Each piston of a nine-piston pump ends in a ball and pushes on a tilted steel ring, over which it slides at up to 3,600 rpm. This part joins ball and ring. Datum: the ball's centre.

- Ball: 10 mm, hardened, on a neck of 6.6 mm, with an oil hole at loop pressure. It swivels 17° every way and must not pull out.
- Ring: hard, ground steel, 9 mm from the datum.
- A retaining plate, 2.5 mm thick with 14.8 holes, pushes the part onto the ring. Its pushing face lies 6.5 mm from the datum.
- The pistons stand on a 52 mm circle, so neighbours are 17.8 mm apart.
- Load: 5.7 kN at 345 bar from a piston area of 165 mm².
- 54,000 a year.

No bearing metal would slide for long under 5.7 kN on so small a face, so oil has to carry the load. A 1.5 mm hole feeds loop pressure to a pool 12.3 mm across. With the pressure falling over the land out to 16.4, the film acts like 161 mm² at full pressure, against the piston's 165. The metal carries only the last 3% in neutral, and 7% at full tilt, where the ring pushes back at an angle.

The foot is 17 mm across, which leaves 0.8 mm to the next one. Its rim, 2.5 thick, takes the retaining plate, and the 12.4 neck has 1.2 mm of room in the plate's hole.

Phosphor bronze slides well on hard steel and is ductile enough to be rolled over the ball. The blank is turned and its face ground. The closed lip reaches 2.3 mm past the ball's centre and narrows to 8.9 mm: enough to hold the ball, and still almost 5° clear of the piston's neck at full swivel.

The part in CadQuery (millimetres):

```python
"""Shoe."""

import math
import cadquery as cq

BALL_R = 5
SHOE_FACE, SHOE_D, SHOE_T, SHOE_NECK, SHOE_LIP, SOCKET_R = 9, 17, 2.5, 12.4, -2.3, BALL_R + 0.03
SHOE_POOL, SHOE_ORIFICE, SOCKET_WELL = (12.3, 0.5), 1.5, (4, 5.5)

lip = 2 * math.sqrt(SOCKET_R**2 - SHOE_LIP**2)

result = (
    cq.Workplane("XZ")
    .moveTo(0, SOCKET_WELL[1])
    .lineTo(SOCKET_WELL[0] / 2, SOCKET_WELL[1])
    .lineTo(SOCKET_WELL[0] / 2, math.sqrt(SOCKET_R**2 - (SOCKET_WELL[0] / 2) ** 2))
    .threePointArc((SOCKET_R, 0), (lip / 2, SHOE_LIP))
    .lineTo(lip / 2 + 0.8, SHOE_LIP)
    .lineTo(SHOE_NECK / 2, 0)
    .lineTo(SHOE_NECK / 2, SHOE_FACE - SHOE_T)
    .lineTo(SHOE_D / 2, SHOE_FACE - SHOE_T)
    .lineTo(SHOE_D / 2, SHOE_FACE - 0.3)
    .lineTo(SHOE_D / 2 - 0.3, SHOE_FACE)
    .lineTo(0, SHOE_FACE)
    .close()
    .revolve(360, (0, 0, 0), (0, 1, 0))
    .faces(">Z")
    .workplane(origin=(0, 0, SHOE_FACE))
    .cboreHole(SHOE_ORIFICE, *SHOE_POOL)
)
```
